At the tail of a camera drone a status lamp module needs a holder that also covers it, under a flat aluminium plate with two M3 threads 83 mm apart across the aircraft. The module is 27 mm wide, 30 high and 8 deep; a 16 × 14 mm lens stands 1.8 mm out of its rear face, centred 16.2 mm above its foot, and a USB receptacle, 7.5 × 2.6 mm, stands 1.8 mm out of the foot, centred 4 mm ahead of that face, while the module's lead rises through the plate 14 mm ahead of the line between the threads. People must see the lamp from behind and reach the port from below; the place is outdoors, dry and shaken by rotors, and 3,000 are needed a year.

An open-topped box does both jobs: the module stands on its floor and the plate closes it. It is moulded in PC-ABS with walls of 1.6 to 1.8 mm, 36 mm deep, and narrows from 70 mm wide at the plate to 36 mm at the floor, which also lets it leave the mould. Its 32 mm of length covers the lead's hole. The wall thins to between 1.0 and 1.4 mm in the frame round the window, and thickens to nearly 4 mm where the ears join the box.

The floor is as thick as the receptacle is long, so the port ends flush. The module goes in from above, then slides back 1.8 mm until its lens fills the window. The port's slot is therefore 4.6 mm long for a 2.6 mm receptacle: 1.8 mm of slide and 0.2 mm of play. Nothing in the box keeps the module from sliding ahead again and then lifting, with 4.2 mm free above it, so a bead of neutral-cure silicone along its foot glues it in place. The window, 17 × 15 mm, leaves 0.5 mm round the lens. It faces sideways to the mould's opening, so a slide forms it and the shallow frame round it.

A band 92 mm wide along the top ends in two ears outside the box, where a key reaches the screws straight from below. The ears are hollow, with a 6.4 mm column round each screw.

CAD program (CadQuery, mm):

```python
"""Status panel. x forward, y left, z up. The origin lies on the plate's underside, 131 mm ahead of the line between the threads."""

import cadquery as cq

DRAFT = 1                      # mouldings
DEEP_DRAFT = 0.5               # deep mouldings and sockets
M3_CLEAR = 3.4
STATUS_X, STATUS_DEPTH, STATUS_W, STATUS_H, STATUS_WALL, STATUS_SCREW = -138, 32, (70, 36), 36, 1.8, (-131, 41.5)
STATUS_BAND, STATUS_WINDOW_Z = (14, 46, 6.5), -18               # the band along its top, which ends in two ears: depth, half width, height
LAMP_BACK = 2.4
LAMP_LENS = 1.8
USB_NOSE, USB_BACK = (7.5, 2.6), 4                              # the module's micro USB B receptacle ends flush with the panel's underside; its centre lies so far ahead of the module's rear face


def rect(x0, x1, y0, y1, r):
    return (
        cq.Sketch()
        .push([((x0 + x1) / 2, (y0 + y1) / 2)])
        .rect(x1 - x0, y1 - y0)
        .reset()
        .vertices()
        .fillet(r)
        .reset()
    )


def centred(length, width, r, x=0, y=0):
    return rect(x - length / 2, x + length / 2, y - width / 2, y + width / 2, r)


STATUS_WINDOW = (
    cq.Workplane("YZ", origin=(STATUS_X - 2, 0, 0))
    .placeSketch(centred(17, 15, 2, 0, STATUS_WINDOW_Z))
    .extrude(6, taper=DRAFT)
)
STATUS_FRAME = (
    cq.Workplane("YZ", origin=(STATUS_X - 30, 0, 0))
    .placeSketch(centred(26, 22, 2.5, 0, STATUS_WINDOW_Z))
    .extrude(30.9)
)
LAMP_X, LAMP_FOOT = STATUS_X + LAMP_BACK, STATUS_WALL - STATUS_H


def status_body(wall=0):
    rows = ((-STATUS_H + wall, STATUS_W[1] + wall, 0.6), (0, STATUS_W[0], 0))
    sections = [
        rect(STATUS_X + wall + lean, STATUS_X + STATUS_DEPTH - wall - lean, -w / 2 + wall, w / 2 - wall, 4 - wall)
        .moved(cq.Location(cq.Vector(0, 0, z)))
        for z, w, lean in rows
    ]
    return cq.Workplane("XY").placeSketch(*sections).loft(ruled=True)


def status_ear_room():
    depth, half, height = STATUS_BAND
    post = (
        cq.Workplane("XY", origin=(0, 0, -height))
        .moveTo(*STATUS_SCREW)
        .circle(6.4 / 2)
        .extrude(height, taper=DRAFT)
    )
    return (
        cq.Workplane("XY")
        .placeSketch(rect(STATUS_X + 1.2, STATUS_X + depth - STATUS_WALL, STATUS_W[0] / 2, half - STATUS_WALL, 0.5))
        .extrude(STATUS_WALL - height, taper=DRAFT)
        .cut(post)
    )


def make_status_panel():
    (depth, half, height), (wide, thick) = STATUS_BAND, USB_NOSE
    band = (
        cq.Workplane("XY")
        .placeSketch(rect(STATUS_X - 0.6, STATUS_X + depth, -half, half, 2))
        .extrude(-height, taper=DRAFT)
    )
    ear_room = status_ear_room()
    # the port is as much longer than the receptacle as the lens slides into its window
    port = (
        cq.Workplane("XY", origin=(0, 0, -STATUS_H))
        .placeSketch(rect(LAMP_X + USB_BACK - thick / 2 - 0.2, LAMP_X + USB_BACK + thick / 2 + LAMP_LENS, -wide / 2 - 0.3, wide / 2 + 0.3, 0.5))
        .extrude(LAMP_FOOT + 0.2 + STATUS_H)
    )
    x, y = STATUS_SCREW
    screws = (
        cq.Workplane("XY")
        .pushPoints([(x, y), (x, -y)])
        .circle(M3_CLEAR / 2)
        .extrude(-height, taper=DEEP_DRAFT)
    )
    return (
        status_body()
        .union(band)
        .cut(status_body(STATUS_WALL))
        .cut(STATUS_WINDOW)
        .cut(STATUS_FRAME)
        .cut(ear_room)
        .cut(ear_room.mirror("XZ"))
        .cut(port)
        .cut(screws)
    )


result = make_status_panel()
```
